Two carriers on a screwdriving head are set by hand to the spacing of the work, along a slotted bar, and clamped there. Design the piece behind the slot that the clamping screws pull on. Each machine has two such bars, which makes 600 pieces a year.

From the slot's centre: the slot is 8 mm wide, and behind it lies a recess 14 mm wide, 5 mm deep and 157 mm long, with corners of 3.5 mm radius, which no spanner reaches from behind once assembled. Each carrier has two M4 screws, 36 mm apart. The carriers come as close as 50 mm to each other, and as far as 55 mm from the bar's middle. At worst, when a screw jams, one carrier takes 120 N, 49 mm ahead of the bar, and tilts about an edge 7.5 mm from the slot's centre. The fitter must be able to turn the screws from the front alone.

Loose nuts would turn or drop where no spanner reaches, so one strip holds both threads. It is laser cut from 4 mm mild steel, tapped M4 at 36 mm, and zinc plated.

Its 13 mm width can't turn in the 14 mm recess, and gives 2.5 mm of bearing on each side of the slot. At 4 mm thick it slides in the 5 mm depth once the screws are slackened.

The length is boxed in from two sides. With the carriers 50 mm apart, two strips of 46 mm still have 4 mm between them. At 55 mm from the middle, the strip's end comes to 78 mm, and the recess ends at 78.5 mm.

The tilting load is 120 x 49 / 7.5 = 784 N, or 392 N on each screw. An M4 thread in 4 mm of steel takes that easily. Corners of 2 mm radius keep it from catching as it slides. At 55 mm from the middle they clear the recess's rounded corners by 0.09 mm with the strip centred, where square ones would strike.

The part in FreeCAD (millimetres):

```python
"""Nut strip."""

import FreeCAD as App
import Part
from FreeCAD import Vector

DOWN = Vector(0, 0, -1)

STRIP = (46, 13, 4)
STRIP_SCREW_X = 18

strip = Part.makeBox(*STRIP, Vector(-STRIP[0] / 2, -STRIP[1] / 2, -STRIP[2]))
corners = [e for e in strip.Edges if abs(e.CenterOfMass.z + STRIP[2] / 2) < 0.01]
strip = strip.makeFillet(2, corners)

for x in (-STRIP_SCREW_X, STRIP_SCREW_X):
    strip = strip.cut(Part.makeCylinder(4 / 2, STRIP[2], Vector(x, 0, 0), DOWN))

result = strip
Part.show(result)
```
